This is the central gear of the second planetary stage in a miniature actuator, driven by the disc of the first stage. Positions run forward from that disc's front face.

- Drive: the disc is 1.0 mm thick, with a 1.6 mm square hole through its middle. Another gear turns close behind it, so nothing may stand out there.
- Planets: three, 13 teeth, module 0.2, 20°, profile shift +0.25, on a radius of 2.6 mm, from 0.3 to 2.3 mm.
- Ratio: 4.25:1 inside a fixed 39-tooth ring.
- A washer with a 4.2 mm bore lies between disc and planets.
- The next disc begins at 2.35 mm.
- The gear is pushed in between planets already in place.
- Torque 15 mN·m at the peak, 7,140 rpm, greased for life.
- Yearly need: 3,000.

39 / (4.25 - 1) gives 12 teeth. Unshifted, 12 and 13 teeth of module 0.2 would meet at 2.5 mm, but the planets sit at 2.6. A profile shift of +0.3, with the planets' +0.25, makes up the distance and strengthens the small tooth roots.

Teeth only 0.45 mm deep and a driving square are formed together by metal injection moulding. The steel is 16MnCr5, case-hardened, because each sun tooth meets all three planets in turn. A tooth carries 15 / (3 × 1.25) = 4 N.

The toothed part is 2.2 mm long and stops 0.15 mm short of the next disc. Its front tooth ends have a 0.3 mm lead-in, to find the gaps between the planets' teeth. The stub is 1.56 mm square and 0.9 mm long, so it ends inside the disc. Its corners are rounded to 2 mm, just within the tooth roots, so the tooth ends form the shoulder that seats on the disc.

CAD program (CadQuery, mm):

```python
"""Sun. Its front end is at z = 0 and z runs to the rear, so the disc's front face lies at z = 2.2."""

import math
import cadquery as cq

RUN = 0.04
MODULE, PRESSURE_ANGLE, BACKLASH = 0.2, 20, 0.012
SUN_TEETH = 12
SUN_SHIFT = 0.3
SUN_L = 2.2
SUN_STUB_L = 0.9
TOOTH_LEAD_IN = 0.3
DRIVE_D = 2
DRIVE_AF = 1.6


def polar(r, angle):
    return r * math.cos(math.radians(angle)), r * math.sin(math.radians(angle))


def flank(teeth, shift, thinner, root_r, tip_r):
    """One involute flank from root to tip, as (radius, degrees off the tooth's middle)."""
    alpha = math.radians(PRESSURE_ANGLE)
    base_r = MODULE * teeth / 2 * math.cos(alpha)
    half = (math.pi / 2 + 2 * shift * math.tan(alpha) - thinner / MODULE) / teeth + math.tan(alpha) - alpha
    first, last = (math.sqrt(max((r / base_r) ** 2 - 1, 0)) for r in (root_r, tip_r))
    rolls = [first + (last - first) * k / 4 for k in range(5)]
    return [(base_r * math.hypot(1, roll), math.degrees(half - roll + math.atan(roll))) for roll in rolls]


def toothed(teeth, side, root_r):
    """A gear's outline with a tooth on +x."""
    pitch, (foot_r, foot), (tip_r, tip) = 360 / teeth, side[0], side[-1]
    outline = cq.Workplane("XY").moveTo(*polar(root_r, -foot))
    for middle in (k * pitch for k in range(teeth)):
        if foot_r > root_r + 0.001:
            outline = outline.lineTo(*polar(foot_r, middle - foot))
        outline = (
            outline
            .spline([polar(r, middle - off) for r, off in side[1:]], includeCurrent=True)
            .threePointArc(polar(tip_r, middle), polar(tip_r, middle + tip))
            .spline([polar(r, middle + off) for r, off in side[-2::-1]], includeCurrent=True)
        )
        if foot_r > root_r + 0.001:
            outline = outline.lineTo(*polar(root_r, middle + foot))
        outline = outline.threePointArc(polar(root_r, middle + pitch / 2), polar(root_r, middle + pitch - foot))
    return outline.close()


def tip_d(teeth, shift):
    return MODULE * (teeth + 2 * shift + 2)


def spur(teeth, shift):
    root_r = MODULE * (teeth / 2 + shift - 1.25)
    return toothed(teeth, flank(teeth, shift, BACKLASH, root_r, tip_d(teeth, shift) / 2), root_r)


def gear_blank(teeth, shift, length):
    """The blank that chamfers a gear's front tooth ends; it stands a little outside the tips."""
    over = 0.02
    return (
        cq.Workplane("XY")
        .circle(tip_d(teeth, shift) / 2 + over)
        .extrude(length)
        .faces("<Z")
        .chamfer(TOOTH_LEAD_IN + over)
    )


gear = spur(SUN_TEETH, SUN_SHIFT).extrude(SUN_L).intersect(gear_blank(SUN_TEETH, SUN_SHIFT, SUN_L))

stub = (
    cq.Workplane("XY", origin=(0, 0, SUN_L))
    .circle(DRIVE_D / 2)
    .extrude(SUN_STUB_L)
    .intersect(
        cq.Workplane("XY", origin=(0, 0, SUN_L))
        .rect(DRIVE_AF - RUN, DRIVE_AF - RUN)
        .extrude(SUN_STUB_L)
    )
)

result = gear.union(stub)
```
